At each end of a motor's stator the coil heads of three phases lie in rings, one inside the next. This part insulates the outermost ring from the middle one.

- Middle ring: outside radius 52.95 mm. Outermost ring: inside radius 53.35 mm.
- The middle ring is three groups of coils, each 78 degrees long, with 42 degrees free between them.
- Both rings run from 10.3 to 28 mm beyond the end of the stack. Nearer the stack, the outer phase's wires cross outwards from their slots.
- Up to 600 V between the phases, at 155 °C.
- The outermost coils are wound first. The part then goes in along the axis, and must stay in place by itself until the middle coils are in. Resin sets everything afterwards.
- One at each end of the stator, 10,000 a year.

The rings leave a gap of 0.4 mm, so this has to be a film. I take a 0.25 mm class F laminate, polyester with aramid paper on both faces, which stands 155 °C and lets the resin grip.

It is a plain strip, 17.5 mm wide. It reaches from the heads' outer end to 10.5 mm from the stack, so it covers the facing rings and stays clear of the wires that cross below them.

Cut flat on a steel-rule die, the strip is about 330 mm long. It is left flat until it is put in. Bent round to a radius of 53.15 mm, the middle of the gap, it springs outwards, and that makes it stand against the outer coils without a hand to hold it. Rolled to that radius beforehand, it would lie 0.075 mm clear of them and press on nothing. It covers 356 degrees. The 4 degrees left open, 3.7 mm, let the ring be closed a little for insertion and keep its ends from riding over each other in the narrow gap. No film parts the phases there, so the opening must lie midway between two groups of the middle ring, where the outer coils have no middle coils facing them.

The model, in build123d:

```python
"""Outer separator, drawn bent round as it lies in the gap. z = 0 is one edge of the strip, not the end of the stack."""

from build123d import *

LINER_T = 0.25
PHASES = {"U": (50, 44.3), "V": (90, 50.2), "W": (130, 56.1)}  # angle of the first group, radius of its heads
SEPARATOR = (17.5, 356)  # between the phases' heads: width, arc
SEPARATORS = {"Inner separator": "UV", "Outer separator": "VW"}


def section(*points):
    """Half section through the axis, from (radius, z) or (radius, z, fillet)."""
    with BuildSketch() as half:
        Polygon(*[p[:2] for p in points], align=None)
        for radius, z, blend in (p for p in points if len(p) == 3):
            fillet(half.vertices().sort_by_distance((radius, z, 0))[0], blend)
    return Plane.XZ * half.sketch


def separator_radius(name):
    return sum(PHASES[phase][1] for phase in SEPARATORS[name]) / 2


name = "Outer separator"

inner, outer = (separator_radius(name) + side * LINER_T / 2 for side in (-1, 1))
with BuildPart() as strip:
    revolve(section((inner, 0), (outer, 0), (outer, SEPARATOR[0]), (inner, SEPARATOR[0])), Axis.Z, SEPARATOR[1])

result = strip.part
```
